Between a flask heater's hot bowl and the stirring motor below lies a support that also catches spills. Datum: the tops of its three posts, z up, and the axis; angles from the front toward the right.
- Posts: M4 threads at radius 88, at ±60° and 180°. Load 25 N in all.
- Bowl above: flat sole of radius 83.7 with a 5 mm drain hole in the middle. At 230° and 270° it is cut away from radius 69 outward, 38 mm wide; the terminal support stands in the second gap.
- Drain tube, 12 mm outside, to be welded in at 90°, radius 44.
- Magnets spin below, tops at z −6.3, out to radius 29. Their field must pass upward.
- A terminal support, 12 x 21 mm, is welded on top at 270°, radius 70.5 to 82.5.
- Housing inside radius: 95.9. Leads with lugs 8 mm wide pass at the edge at 74° and 270°.
- Hot, and wetted by water and solvents. 6,000 a year.

Magnetic steel here would short the field before it reached the stir bar, and the spills would rust it. Stainless 304 avoids both. I use 0.8 mm sheet, blanked, drawn shallow, trimmed and pierced.

The middle is a well 4 mm deep and flat to a radius of about 57 mm, so it lies under the bowl's drain hole and takes in the tube. It holds about 45 mL while the tube carries the rest off. Its depth is limited from below: the underside comes to z −4, and 2.3 mm remains to the magnets. The tube's hole is the well's only one. It is pierced at 12.2 mm, because a tube 0.1 mm over size wouldn't enter a 12 mm hole. Round a 12 mm tube that leaves a gap of 0.1 mm, which the weld closes.

The flat deck round the well runs out to radius 94 mm. It carries the bowl and the terminal support and leaves 1.9 mm to the housing. The bowl's edge is close to the posts, so the sheet hardly bends.

At 74° and 270° a round notch, 9 mm deep, lets the leads and lugs past. Three 4.5 mm holes take the post screws.

CAD program (CadQuery, mm):

```python
"""Tray. Here z counts from the bench; the posts' tops, the brief's datum, lie at TRAY_Z = 84.8."""

from math import cos, radians, sin, tan
import cadquery as cq

SHEET = 0.8
FOOT_H = 14
FOOT_R, THIRDS = 88, (-60, 60, 180)  # the posts
FLOOR = FOOT_H + SHEET
M4_HOLE = 4.5
EARTH_NOTCH_A = 74  # the housing's earth lead passes the edge here
TAIL_A = 270
POST_H, TRAY_R, WELL_R, WELL_DEEP, NOTCH_D = 70, 94, 58, 4, 18
TRAY_Z = FLOOR + POST_H
DECK_Z, WELL_Z = TRAY_Z + SHEET, TRAY_Z - WELL_DEEP
DRAIN_AT = (44, 0)
DRAIN_D, DRAIN_PLAY = 12, 0.2  # the tube's outside, and play for a tube over size


def round_at(angle, r):
    return r * sin(radians(angle)), -r * cos(radians(angle))


FEET = [round_at(a, FOOT_R) for a in THIRDS]
TRAY_RADII = [2.5, 3.3]
TRAY_HOLES = [*[(p, M4_HOLE) for p in FEET], (DRAIN_AT, DRAIN_D + DRAIN_PLAY)]
TRAY_NOTCHES = [(round_at(a, TRAY_R), NOTCH_D) for a in (EARTH_NOTCH_A, TAIL_A)]  # they pass the housing's earth lead and the heater's feed

HALF_BEND = tan(radians(45 / 2))  # the well's wall rises at 45 degrees


def bend(x, z, r):
    """Ends of the arc at a corner, on the flat and on the slope; r is negative at the deck."""
    t = r * HALF_BEND
    return (x - t, z), (x + t * cos(radians(45)), z + t * sin(radians(45)))


well_r, deck_r = TRAY_RADII
shift = SHEET * HALF_BEND  # from the upper face's corners to the lower face's
well_top = bend(WELL_R, WELL_Z + SHEET, well_r)
deck_top = bend(WELL_R + WELL_DEEP, DECK_Z, -deck_r)
well_under = bend(WELL_R + shift, WELL_Z, well_r + SHEET)
deck_under = bend(WELL_R + WELL_DEEP + shift, TRAY_Z, -(deck_r - SHEET))

# Sheet drawn round the axis
tray = (
    cq.Workplane("XZ")
    .moveTo(0, WELL_Z + SHEET)
    .lineTo(*well_top[0])
    .tangentArcPoint(well_top[1], relative=False)
    .lineTo(*deck_top[1])
    .tangentArcPoint(deck_top[0], relative=False)
    .lineTo(TRAY_R, DECK_Z)
    .lineTo(TRAY_R, TRAY_Z)
    .lineTo(*deck_under[0])
    .tangentArcPoint(deck_under[1], relative=False)
    .lineTo(*well_under[1])
    .tangentArcPoint(well_under[0], relative=False)
    .lineTo(0, WELL_Z)
    .close()
    .revolve(360, (0, 0), (0, 1))
)

for point, d in TRAY_HOLES + TRAY_NOTCHES:
    tray = tray.cut(
        cq.Workplane("XY", origin=(*point, TRAY_Z)).circle(d / 2).extrude(2 * WELL_DEEP, both=True)
    )

result = tray
```
